A small motor moves a prosthetic thumb by a cord tied to a nut. This screw drives the nut. Take z = 0 at the top face of the motor plate.

- The nut is threaded M4 x 0.7, 8 mm long. It travels between z 17.7 and 35.6 and goes on from the top.
- The cord pulls the nut toward the motor plate with 48 N, 94 N at the current limit.
- A thrust bearing, 3 mm bore and 3.5 high, stands on the plate and must take that pull.
- Below it, a ball bearing of 3 mm bore lies from z -3.2 to -0.2.
- The end plate has a plain 3.06 mm bore from z 37 to 42.
- A gear with a D-shaped bore, flat 1 mm from the axis, sits from z -7.5 to -4.5 and brings up to 40 N mm.
- Speed is about 1,700 rpm, greased, in a hand worn all day.
- 80 a year.

The pull is downward, so the shoulder that passes it on belongs at the bottom, on the thrust bearing. I put a 5 mm collar there with its face at z 3.5. It is a 0.3 mm rim backed by a 45 degree cone.

The screw is turned in one piece from 303 stainless, which cuts well and, greased inside the hand, resists rust. Both journals are 3 mm. The whole screw is 49.2 mm long and ends 0.3 mm inside the end plate's top face.

The M4 thread runs from z 6.1 to 36.9, so it covers the nut's travel and stops 0.1 mm short of the end plate. A 1.3 mm relief at core size lets the threading tool run out before the collar. A flat 3 mm long takes the gear. At 40 N mm the 3 mm shaft sees 16 x 40 / (π x 27) = 7.5 MPa in torsion, and somewhat more at the flat, so strength doesn't set its size; the bearings do.

CAD program (build123d, mm):

```python
"""Thumb lead screw."""

from build123d import *

PLAY = 0.3
SHAFT_D = 3
SHAFT_FLAT = 1
GEAR_W = 3
GEAR_Z = 14.5
PLATE_Z, PLATE_T, END_Z, END_T = 18, 4, 59, 5
END_PLAY = 0.1
THRUST_H = 3.5
LEAD_D = 4
LEAD_CHAMFER = 0.3
LEAD_COLLAR_D, LEAD_COLLAR_H, LEAD_RELIEF = 5, 0.3, 1.3
SUBTRACT = Mode.SUBTRACT


def block(x0, x1, y0, y1, z0, z1):
    return Solid.make_box(abs(x1 - x0), abs(y1 - y0), abs(z1 - z0), Plane((min(x0, x1), min(y0, y1), min(z0, z1))))


def rod(d, start, end):
    way = Vector(end) - Vector(start)
    return Solid.make_cylinder(d / 2, way.length, Plane(origin=start, z_dir=way))


def disc(d, z0, z1, x=0, y=0):
    return rod(d, (x, y, z0), (x, y, z1))


LEAD_SPAN = END_Z - PLATE_Z - PLATE_T
SHAFT_END, SHAFT_TOP = GEAR_Z - PLATE_Z - PLATE_T, LEAD_SPAN + END_T - PLAY  # lead screws and motors have their origins on the motor plate's top face


def shaft_flat():
    return block(SHAFT_FLAT, SHAFT_D, -SHAFT_D, SHAFT_D, SHAFT_END, SHAFT_END + GEAR_W)


def lead_stations(way):
    """Along a screw that its tendon pulls up (way 1) or down (-1): the thread's start and end, the foot and rim of the collar's cone, and the collar's face."""
    start, face = (0, LEAD_SPAN) if way > 0 else (LEAD_SPAN - END_PLAY, THRUST_H)
    rim = face - way * LEAD_COLLAR_H
    foot = rim - way * (LEAD_COLLAR_D - SHAFT_D) / 2
    return start, foot - way * LEAD_RELIEF, foot, rim, face


way = -1

start, end, foot, rim, face = lead_stations(way)
core, crest, collar = SHAFT_D / 2, LEAD_D / 2, LEAD_COLLAR_D / 2
with BuildPart() as screw:
    add(disc(SHAFT_D, SHAFT_END, SHAFT_TOP))
    chamfer(screw.edges().filter_by(GeomType.CIRCLE), LEAD_CHAMFER)
    for rims in ([(crest - LEAD_CHAMFER, start), (crest, start + way * LEAD_CHAMFER), (crest, end)], [(core, foot), (collar, rim), (collar, face)]):
        with BuildSketch(Plane.XZ):
            Polygon(*[(0, rims[0][1]), *rims, (0, rims[-1][1])][::way], align=None)
        revolve(axis=Axis.Z)
    add(shaft_flat(), mode=SUBTRACT)

result = screw.part
```
